A servo motor's encoder must be changeable on the machine, and this part is its seat. Zero is the front joint, positive to the tail; angles run from the left, seen from the front, over the top.

In front is a Ø111 housing with a Ø108 bore 5 deep, and at its bottom four M3 threads at radius 50.4, at 56°, 124°, 204° and 336°. The encoder has a Ø50 pilot 3 long and a Ø58 flange seated at 48, held by three clamps on M3 screws at radius 32.3, at 90°, 210° and 330°; the clamps reach radius 36.8. Its coupling, Ø18, lies from 21.5 to 43.5. A fitter must reach the coupling's radial screw at 25 from either side; M16 x 1.5 plugs with Ø21 heads and O-rings close those openings.

The cover, Ø92 outside, meets this part at 46 and is held by three radial M3 set screws at 51. It must face any way round. IP65, light loads, 4,000 a year.

The encoder needs a true seat and the fitter needs a way in, so I use a die casting in A380, turned at both ends and machined from the sides.

A 5.5 mm wall carries the encoder, with a Ø50.03 bore for its pilot. Behind it stands a neck with a Ø75 bore, which clears the clamps by 0.7 mm. A groove of Ø80 runs right round the neck at 51, so the cover's set screws grip at any angle. The O-ring sits further back on a step of Ø81, and the screw holes pass over it without cutting it.

The access holes lie at 24, at 16° and 164°, on flat pads spot-faced to Ø22. At Ø16 they easily take in a screw at 25.

The four M3 screws sit in scallops open to the tail. Their holes lead into the sealed room, so I drill them only Ø3.2, to centre a bonded seal under each head.

The model, in FreeCAD:

```python
"""Encoder adapter."""

from math import cos, radians, sin, tan

import FreeCAD as App
import Part
from FreeCAD import Vector

ADAPTER_L = 46
ADAPTER_D = 111
COVER_D = 92
STOCK = 0.5  # on cast faces that are machined
DRAFT = 1.5
LONG_DRAFT = 1
EDGE, ROOT_R = 0.3, 0.6  # the broken edge at each seam, and the blend at the root of a rib
LEAD_IN, LEAD_IN_L = 0.3, 0.8  # 20 degree lead-in of bores and spigots
SPIGOT_PLAY = 0.08  # off the spigot's diameter
GROOVE_W = 2
GROOVE_DEPTH = 1.15
DRILL_POINT, THROUGH = 140, 120  # the drills' point angle, and a length that passes through any casting
JOINT_D = 108
JOINT_BORE_D = 102.2
JOINT_L = 4.7
PLUG_ANGLES, PLUG_Z, PLUG_SEAT_R, PLUG_FLAT_W = (164, 16), 24, 46, 26
PLUG_THREAD = 16
PLUG_HEAD_D = 21
SCALLOP_Z, SCALLOP_FLOOR = 9, 47.1
ADAPTER_SCREWS, ADAPTER_SCREW_R, SCREW_SCALLOP_W = (56, 124, 204, 336), 50.4, 10
WIDE_SCALLOPS, WIDE_SCALLOP_W = (78, 102, 226, 257, 283, 314), 14
ADAPTER_WALL, ENCODER_Z, ENCODER_WALL = 3, 48, 5.5
ADAPTER_HOLE_D = 3.2
NECK_D, NECK_L, NECK_BORE_D, NECK_SLOT_D, NECK_SLOT_W = 82, 11.5, 75, 80, 3.2  # the ring that carries the cover
NECK_SEAL_D, NECK_SEAL_Z = 81, 9.3  # stepped down, so that the cover's holes pass clear of the O-ring
ENCODER_CLAMP_R, ENCODER_CLAMPS = 32.3, (90, 210, 330)
SET_SCREW_Z = 5
ENCODER_PILOT_D = 50

ORIGIN, AXIS = Vector(0, 0, 0), Vector(0, 0, 1)


def outline(corners):
    """A closed wire through corners of (point, corner radius)."""
    ends, arcs = [], []
    for i, (p, radius) in enumerate(corners):
        if not radius:
            ends.append((p, p))
            arcs.append(None)
            continue
        u = (corners[i - 1][0] - p).normalize()
        v = (corners[(i + 1) % len(corners)][0] - p).normalize()
        half = u.getAngle(v) / 2
        start, end = p + u * (radius / tan(half)), p + v * (radius / tan(half))
        middle = p + (u + v).normalize() * (radius / sin(half) - radius)
        ends.append((start, end))
        arcs.append(Part.Arc(start, middle, end).toShape())
    edges = []
    for i, arc in enumerate(arcs):
        if arc:
            edges.append(arc)
        edges.append(Part.LineSegment(ends[i][1], ends[(i + 1) % len(ends)][0]).toShape())
    return Part.Wire(edges)


def section(corners):
    """A half section through (x, z) or (x, z, corner radius), to revolve about Z."""
    return Part.Face(outline([(Vector(c[0], 0, c[1]), c[2] if len(c) > 2 else 0) for c in corners]))


def beyond(path, side):
    """The section of all that a turning tool takes off on one side (+1 or -1 along Z) of its path."""
    return section([*path, (path[-1][0], side * 100), (path[0][0], side * 100)])


def ring(inside, outside, z0, z1):
    """The section of a plain ring, by its diameters."""
    return section([(inside / 2, z0), (outside / 2, z0), (outside / 2, z1), (inside / 2, z1)])


def seal_groove(d, z):
    """The section of an O-ring groove in a spigot of diameter d."""
    return ring(d - 2 * GROOVE_DEPTH, d + 1, z - GROOVE_W / 2, z + GROOVE_W / 2)


def spigot(d, tip, root):
    """The turned path over a spigot, from its end face to its root."""
    r, way = (d - SPIGOT_PLAY) / 2, 1 if root > tip else -1
    return [(r - LEAD_IN, tip), (r, tip + way * LEAD_IN_L), (r, root)]


def socket(d, mouth, floor, lead_in=(LEAD_IN, LEAD_IN_L)):
    """The turned path into a bore, from its mouth to its floor."""
    way = 1 if floor > mouth else -1
    return [(d / 2 + lead_in[0], mouth), (d / 2, mouth + way * lead_in[1]), (d / 2, floor)]


def seam(d, z, way):
    """The broken outer edge of an end face at z; way points into the piece."""
    return [(d / 2 - EDGE, z), (d / 2 + 2 * EDGE, z + way * 3 * EDGE)]


def pads(angles, r0, r1, width, corner, z0, z1, draft, blend=0):
    """Ribs, bosses or pockets at these angles: a rounded rectangle from r0 to r1 at z0, which narrows by the draft toward z1."""
    shrink = abs(z1 - z0) * tan(radians(draft))
    wires = []
    for z, less in ((z0, 0), (z1, shrink)):
        x0, x1, y = r0 + less, r1 - less, width / 2 - less
        wires.append(outline([(Vector(px, py, z), corner - less) for px, py in ((x0, -y), (x1, -y), (x1, y), (x0, y))]))
    pad = Part.makeLoft(wires, True, True)
    if blend:
        pad = pad.makeFillet(blend, [e for e in pad.Edges if abs(e.CenterOfMass.z - z0) < 1e-4])
    return [pad.rotated(ORIGIN, AXIS, a) for a in angles]


def polar(r, angle):
    return r * cos(radians(angle)), r * sin(radians(angle))


def radial(angle, r, z):
    """A place on a round piece whose Z points outward."""
    return App.Placement(Vector(*polar(r, angle), z), App.Rotation(AXIS, angle) * App.Rotation(Vector(0, 1, 0), 90))


def blind_hole(d, depth, point=DRILL_POINT):
    """A drilled hole with its point, from z = 0 downward."""
    profile = section([(0, 0), (d / 2, 0), (d / 2, -depth), (0, -depth - d / 2 / tan(radians(point / 2)))])
    return profile.revolve(ORIGIN, AXIS, 360)


def cast_spigot(d, root, tip):
    """The outside of a spigot as cast, from its root to its tip."""
    return [(d / 2 + STOCK + 0.1, root), (d / 2 + STOCK - 0.1, tip)]


JOINT_SEAL_Z = -JOINT_L / 2 - 0.1
JOINT_SPIGOT = [(41, -JOINT_L), *spigot(JOINT_D, -JOINT_L, 0)]
NECK_END = ADAPTER_L + NECK_L
ADAPTER_SPIGOT = [*JOINT_SPIGOT, *seam(ADAPTER_D, 0, 1)]
SET_SCREW_SLOT = (ADAPTER_L + SET_SCREW_Z - NECK_SLOT_W / 2, ADAPTER_L + SET_SCREW_Z + NECK_SLOT_W / 2)
ADAPTER_NECK = [(36.5, NECK_END), *spigot(NECK_SEAL_D, NECK_END, SET_SCREW_SLOT[1] - 0.5), *spigot(NECK_D, ADAPTER_L + SET_SCREW_Z, ADAPTER_L)[1:],
                *seam(COVER_D, ADAPTER_L, -1)]
ENCODER_SEAT = [(NECK_BORE_D / 2 + 0.5, NECK_END), (NECK_BORE_D / 2, NECK_END - 0.5), (NECK_BORE_D / 2, ENCODER_Z),
                *socket(ENCODER_PILOT_D + 0.03, ENCODER_Z, ENCODER_Z - ENCODER_WALL - 1), (23, ENCODER_Z - ENCODER_WALL - 1)]
PLUG_SPOT_D = PLUG_HEAD_D + 1


def adapter_casting():
    front, inner_end = -JOINT_L - STOCK, ENCODER_Z - ENCODER_WALL
    slope = (ADAPTER_D - COVER_D) / 2 / ADAPTER_L
    scallops = ((ADAPTER_SCREWS, SCREW_SCALLOP_W, 0), (WIDE_SCALLOPS, WIDE_SCALLOP_W, ROOT_R))
    wall_z, past = SCALLOP_Z - ADAPTER_WALL, ADAPTER_L + 1

    room = section([(0, front), (JOINT_BORE_D / 2, front), (50.7, wall_z, 2), (SCALLOP_FLOOR - 2.3, wall_z, 2), (43, inner_end, 1.5),
                    (0, inner_end)]).revolve(ORIGIN, AXIS, 360)
    room = room.cut(pads(PLUG_ANGLES, PLUG_SEAT_R - 5, 60, PLUG_FLAT_W + 4, 2, wall_z + 2.5, past, -LONG_DRAFT))
    room = room.cut(pads(ADAPTER_SCREWS, 46, 60, 8, 3.5, front, wall_z + 1, -DRAFT))

    casting = section([
        (0, front), *reversed(cast_spigot(JOINT_D, -STOCK, front)), (ADAPTER_D / 2 + STOCK * slope, -STOCK), (COVER_D / 2 - STOCK * slope, ADAPTER_L + STOCK),
        (41.7, ADAPTER_L + STOCK), (41.4, NECK_END + STOCK), (37.2, NECK_END + STOCK), (36.7, ENCODER_Z + STOCK, 0.8),
        (24.6, ENCODER_Z + STOCK), (24.2, inner_end), (0, inner_end)]).revolve(ORIGIN, AXIS, 360)
    for angles, width, blend in scallops:
        casting = casting.cut(pads(angles, SCALLOP_FLOOR, 62, width, width / 2 - 0.2, SCALLOP_Z, past, -LONG_DRAFT, blend))
    casting = casting.fuse(pads(PLUG_ANGLES, 40, PLUG_SEAT_R + 2, PLUG_FLAT_W - 1.5, 1, SCALLOP_Z, ADAPTER_L - 2, LONG_DRAFT)).removeSplitter()
    casting = casting.cut(pads(PLUG_ANGLES, PLUG_SEAT_R + 0.8, 62, PLUG_FLAT_W, 0.8, SCALLOP_Z, past, -LONG_DRAFT, ROOT_R))
    return casting.cut(room)


adapter = adapter_casting()
for path, side in ((ADAPTER_SPIGOT, -1), (ADAPTER_NECK, 1), (ENCODER_SEAT, 1)):
    adapter = adapter.cut(beyond(path, side).revolve(ORIGIN, AXIS, 360))
for groove in (seal_groove(JOINT_D, JOINT_SEAL_Z), seal_groove(NECK_SEAL_D, ADAPTER_L + NECK_SEAL_Z), ring(NECK_SLOT_D, NECK_D + 1, *SET_SCREW_SLOT)):
    adapter = adapter.cut(groove.revolve(ORIGIN, AXIS, 360))

screw_hole = blind_hole(ADAPTER_HOLE_D, SCALLOP_Z + JOINT_L + 1)
adapter = adapter.cut([screw_hole.translated(Vector(*polar(ADAPTER_SCREW_R, a), SCALLOP_Z)) for a in ADAPTER_SCREWS])
adapter = adapter.cut([Part.makeCylinder(3 / 2, THROUGH, Vector(*polar(ENCODER_CLAMP_R, a), -THROUGH / 2)) for a in ENCODER_CLAMPS])

plug_places = [radial(a, PLUG_SEAT_R, PLUG_Z).toMatrix() for a in PLUG_ANGLES]
for tool in (Part.makeCylinder(PLUG_SPOT_D / 2, 10), blind_hole(PLUG_THREAD, 10)):
    adapter = adapter.cut([tool.transformed(place) for place in plug_places])

result = adapter
Part.show(result)
```
